- Two of these hold the cable harness to the outside of a welding robot's upper arm; 600 are needed a year.
- The harness is 20 mm across and lies in a slit rubber insert, 30 mm wide and 29.5 mm high when free. Pressed down to 28 mm, it grips.
- The insert has a waist 20 mm wide, between two lips.
- Datum: the flat seat under the insert's middle. Two M5 threads stand 43 mm to each side of it.
- The harness tugs along its length each time the elbow bends. It must not creep, and no edge may touch it.
- Spatter and shop air reach the part. The harness is changed on site with a hex key.

A bridge over the rubber does the whole job: it must hold the insert at 28 mm and reach two screws 86 mm apart. A strip of DC01 steel, 2 mm thick and 20 mm wide, is laser-cut and given four bends, so no form tool is needed. It is then tumbled and zinc-plated.

The inside is 30 mm wide and 28 mm high. Tightening the screws until the feet touch squeezes the insert by 1.5 mm, so the grip doesn't depend on the fitter's hand. The strip sits in the insert's waist, and the lips keep its edges off the cable.

The feet run out to 102 mm overall, 8 mm beyond each screw's centre. All bends have a 2 mm inside radius, equal to the thickness, which mild steel takes without cracking.

CAD program (CadQuery, mm):

```python
"""Cable saddle."""

from math import dist
import cadquery as cq

CLEAR = {3: 3.4, 4: 4.5, 5: 5.5, 6: 6.6, 8: 9, 10: 11, 12: 13, 16: 18}
ARM_SCREW_SPAN = 86
SADDLE_W, SADDLE_L, SADDLE_GAP, SADDLE_H, SADDLE_T, SADDLE_R = 20, 102, 30, 28, 2, 2


def make_cable_saddle():
    t, inner, outer = SADDLE_T, SADDLE_GAP / 2, SADDLE_GAP / 2 + SADDLE_T
    half = [(inner, SADDLE_H), (inner, 0), (SADDLE_L / 2, 0), (SADDLE_L / 2, t), (outer, t), (outer, SADDLE_H + t)]
    saddle = (
        cq.Workplane("XZ")
        .polyline(half + [(-x, z) for x, z in half[::-1]])
        .close()
        .extrude(SADDLE_W / 2, both=True)
    )
    for radius, bends in ((SADDLE_R, (half[0], half[4])), (SADDLE_R + t, (half[1], half[5]))):
        saddle = (
            saddle.edges("|Y")
            .filter(lambda e: any(dist((abs(e.Center().x), e.Center().z), p) < 0.01 for p in bends))
            .fillet(radius)
        )
    return (
        saddle.faces("<Z")
        .workplane(origin=(0, 0, 0))
        .pushPoints([(s * ARM_SCREW_SPAN / 2, 0) for s in (1, -1)])
        .hole(CLEAR[5])
    )


result = make_cable_saddle()
```
